- Toothed pulley that turns a game robot's arm about its upright shoulder axis.
- All heights are measured up from the lower end face of the arm's hub.
- Hub: 29.5 across, with a flat 13.95 from the axis. A loose sheet ring lies against the hub's shoulder, its underside at 10.6.
- Belt: GT2, 2 mm pitch, 9 wide, running from 1.4 to 10.4. It comes from a 16-tooth pinion, and the arm must turn four times slower than that.
- A ring magnet, 34 x 29.5 x 2.7, is bonded to the hub from 0 to 2.7. Sensors read it from below, so that face stays open.
- A fixed wall stands at radius 22.8.
- Torque: 0.65 N m rated, 1.3 N m in a stall.
- Yearly need: 30,000.

Four times 16 gives 64 teeth, on a pitch diameter of 40.7 mm. A stall then pulls the belt with 1.3 / 0.0204 = 64 N. Acetal runs well against a belt, and moulding forms teeth, flange and bore in one shot.

Only the lower side has a flange, 43.5 mm across and 0.8 thick. The teeth are open at the top, so they leave the mould without slides, and the loose ring closes that side. The face is 9.4 mm wide, for 0.2 mm of play at each edge of the belt.

The bore is 0.09 mm under the hub's size and has a matching flat, which takes the torque. A counterbore, 34.3 mm across and 2.3 deep, receives the magnet; once bonded to the hub, it also keeps the pulley on.

Eight pockets between bore and teeth leave walls of roughly 1.2 to 2 mm in place of a thick ring that would sink as it cools. Two places stay thicker and may still sink a little: the wall at the flat, with 2.4 mm, and the rim round the magnet, below the pockets, with 2.2 mm behind the grooves and 3 mm behind the teeth.

The part in build123d (millimetres):

```python
"""Shoulder pulley. It turns the hub by the hub's flat, and the ring magnet that is bonded to the hub, in the pulley's counterbore, keeps it on.
z = 0 is the underside of the flange, 0.4 above the hub's lower end face."""

import math
from build123d import *

DRAFT = 1
GAP = 0.2  # at each edge of the belt, and round the magnet
PLASTIC_PRESS = 0.09
LEAD_IN = 0.4
BELT_PITCH = 2
WIDE_BELT_W = 9
BELT_LAND = 0.254
GROOVE_R, GROOVE_DEPTH, STRAIGHT_FACE = 0.65, 0.78, 7.6  # wider teeth have draft toward their open end
SHOULDER_TEETH = 64
WIDE_FACE = WIDE_BELT_W + 2 * GAP
PULLEY_FLANGE = 0.8
PULLEY_RIM = 1.4
PULLEY_BOSS = 0.4
PULLEY_BOSS_D = 6.8
HUB_SEAT_D = 29.5
HUB_FLAT = 0.8
HUB_Z = 89  # the hub's lower end face, above the table
SHOULDER_PULLEY_Z = 89.4  # the flange's underside, above the table
ENCODER_RING = (2.2, 2.7)  # width and height of the ring magnets


def pitch_radius(teeth):
    return teeth * BELT_PITCH / (2 * math.pi)


def slope(angle):
    return math.tan(math.radians(angle))


UP = (Align.CENTER, Align.CENTER, Align.MIN)


def outline(points):
    """A face through corners (x, y), or (x, y, radius) where they are rounded."""
    with BuildSketch() as sketch:
        Polygon(*[p[:2] for p in points], align=None)
        for x, y, *radius in points:
            if radius:
                fillet(sketch.vertices().sort_by_distance((x, y, 0))[0], radius[0])
    return sketch.sketch


def drafted(sketch, z0, z1, angle=DRAFT):
    """The sketch at z0, drawn up or down to z1, and narrowing on the way by the draft angle."""
    with BuildPart() as prism:
        with BuildSketch(Plane.XY.offset(z0)):
            add(sketch)
        extrude(amount=z1 - z0)
        if angle:
            sides = [face for face in prism.faces() if abs(face.normal_at().Z) < 0.5]
            draft(sides, Plane((0, 0, z0), z_dir=(0, 0, z1 - z0)), angle)
    return prism.part


def turned(points):
    """A body of revolution about z through corners (r, z), or (r, z, radius)."""
    with BuildPart() as body:
        with BuildSketch(Plane.XZ):
            add(outline(points))
        revolve(axis=Axis.Z)
    return body.part


def peg(d, root_z, tip_z, angle=DRAFT):
    """A boss or a core pin, d across at its tip and wider toward its root."""
    return turned([(0, root_z), (d / 2 + abs(tip_z - root_z) * slope(angle), root_z), (d / 2, tip_z), (0, tip_z)])


def rod(d, z0, z1):
    return peg(d, z0, z1, 0)


def mouth(d, z, way):
    """The lead-in of a bore of diameter d that opens at z, upward (1) or downward (-1)."""
    return turned([(0, z), (d / 2 + LEAD_IN, z), (d / 2, z - way * LEAD_IN), (0, z - way * LEAD_IN)])


def flatted(d, flat):
    """A circle with a flat of that depth toward +y."""
    with BuildSketch() as sketch:
        Circle(d / 2)
        with Locations((0, d / 2 - flat)):
            Rectangle(d, d, align=(Align.CENTER, Align.MIN), mode=Mode.SUBTRACT)
    return sketch.sketch


def toothed(teeth):
    """The outline of a GT2 pulley, with a groove toward +y."""
    tip = pitch_radius(teeth) - BELT_LAND
    with BuildSketch() as sketch:
        Circle(tip)
        with PolarLocations(tip - GROOVE_DEPTH + GROOVE_R, teeth, start_angle=90):
            Circle(GROOVE_R, mode=Mode.SUBTRACT)
    return sketch.sketch


def pulley(teeth, face, seat, flat, boss_z=None):
    """The flange stands on z = 0 and the teeth on it, round a bore with a flat. A boss bears on a bearing's inner ring."""
    with BuildPart() as wheel:
        Cylinder(pitch_radius(teeth) + PULLEY_RIM, PULLEY_FLANGE, align=UP)
        add(drafted(toothed(teeth), PULLEY_FLANGE, PULLEY_FLANGE + min(face, STRAIGHT_FACE), 0))
        if face > STRAIGHT_FACE:
            add(drafted(toothed(teeth), PULLEY_FLANGE + STRAIGHT_FACE, PULLEY_FLANGE + face, 2 * DRAFT))
        if boss_z is not None:
            add(rod(PULLEY_BOSS_D, boss_z, boss_z + PULLEY_BOSS))
        add(drafted(flatted(seat - PLASTIC_PRESS, flat - PLASTIC_PRESS / 2), -PULLEY_BOSS, PULLEY_FLANGE + face + PULLEY_BOSS, 0), mode=Mode.SUBTRACT)
    return wheel.part


def wheel_pockets(rim, hub, count, mouth_z, floor_z):
    """Pockets between the spokes of a wheel."""
    with BuildSketch() as pocket:
        Circle(rim)
        Circle(hub, mode=Mode.SUBTRACT)
        with PolarLocations(rim / 2, count):
            Rectangle(rim + 2, 1.3, mode=Mode.SUBTRACT)
        fillet(pocket.vertices(), 0.7)
    return [drafted(face, mouth_z, floor_z) for face in pocket.faces()]


end, counterbore = PULLEY_FLANGE + WIDE_FACE, HUB_Z + ENCODER_RING[1] - SHOULDER_PULLEY_Z
with BuildPart() as ring:
    add(pulley(SHOULDER_TEETH, WIDE_FACE, HUB_SEAT_D, HUB_FLAT))
    add([mouth(HUB_SEAT_D - PLASTIC_PRESS, end, 1), rod(HUB_SEAT_D + 2 * ENCODER_RING[0] + 2 * GAP, 0, counterbore)], mode=Mode.SUBTRACT)
    add(wheel_pockets(pitch_radius(SHOULDER_TEETH) - 2.2, HUB_SEAT_D / 2 + 1.6, 8, end, counterbore + 1.6), mode=Mode.SUBTRACT)

result = ring.part
```
